The robot's cables rise through the middle of the swivel gearing, which is full of grease. Design the fixed tube that keeps the two apart.

Datum is the underside of the base's deck, with heights measured upward. The tube passes a 64 mm bore in the deck from 0 to 21 mm. A static O-ring grips it at 35 mm, and a rotary seal for a 64 mm shaft runs on it from 140 to 148 mm as the turret turns at up to 195°/s. Four M5 threads open downward in the deck, on a 78 mm circle. Below the deck there is room for 100 mm diameter. Above, the cables need to turn off by 170 mm. The cable bundle is 27 mm thick. 600 a year.

A seal lip runs on this tube for the robot's whole life, so I want steel and not aluminium. The rubbing speed is low, π × 64 mm × 195/360 per second or about 0.11 m/s, and plain C45 will do without hardening. It is turned from hollow bar, which saves boring out a solid one.

The outside is 63.96 mm, a sliding fit in the deck and right for the seal. The bore is 58 mm, which leaves a 3 mm wall and plenty of room round a 27 mm bundle.

A flange 92 mm across and 6 mm thick sits against the deck's underside, with four 5.5 mm holes on the 78 mm circle, so the tube goes in from below and can be drawn again. It stands 153 mm above the datum, 5 mm past the seal. A smooth taper at the top leads it into the lip, 2 mm deep in radius and 4.3 mm long (about 25°). A 64 mm shaft should start at about 60 mm and widen at no more than 30°; a 1 mm chamfer at 45° would narrow the tube only to 61.96 mm, and its edge could cut the lip or fold it back. The full diameter still reaches 148.7 mm, 0.7 mm past the seal. The bore's chamfer at the top is only 0.4 mm, which leaves a rim of about 0.6 mm.

CAD program (CadQuery, mm):

```python
"""Cable sleeve. z = 0 is the flange's underside, 6 mm below the underside of the deck, and z points up."""

import cadquery as cq

PLAY = 0.04
CLEAR = {3: 3.4, 4: 4.5, 5: 5.5, 6: 6.6, 8: 9, 10: 11, 12: 13.5}

FLANGE, FLANGE_HEIGHT = 92 / 2, 6
TUBE, TUBE_LENGTH = (64 - PLAY) / 2, 153
BORE = 58 / 2
CHAMFER = 1
SEAL_TAPER, RIM_CHAMFER = (2, 4.3), 0.4  # at the top: the taper that opens the seal's lip, deep in radius and long, and the bore's chamfer

top = FLANGE_HEIGHT + TUBE_LENGTH
deep, long = SEAL_TAPER

# The corners (radius, z) of the turned tube, with the seal's taper and the small bore chamfer at its top
profile = [
    (FLANGE - CHAMFER, 0),
    (FLANGE, CHAMFER),
    (FLANGE, FLANGE_HEIGHT - CHAMFER),
    (FLANGE - CHAMFER, FLANGE_HEIGHT),
    (TUBE, FLANGE_HEIGHT),
    (TUBE, top - long),
    (TUBE - deep, top),
    (BORE + RIM_CHAMFER, top),
    (BORE, top - RIM_CHAMFER),
    (BORE, CHAMFER),
    (BORE + CHAMFER, 0),
]

piece = cq.Workplane("XZ").polyline(profile).close().revolve(360, (0, 0), (0, 1))

# screws
screws = (
    cq.Workplane("XY")
    .polarArray(78 / 2, 45, 360, 4)
    .circle(CLEAR[5] / 2)
    .extrude(6.5)
)

result = piece.cut(screws)
```
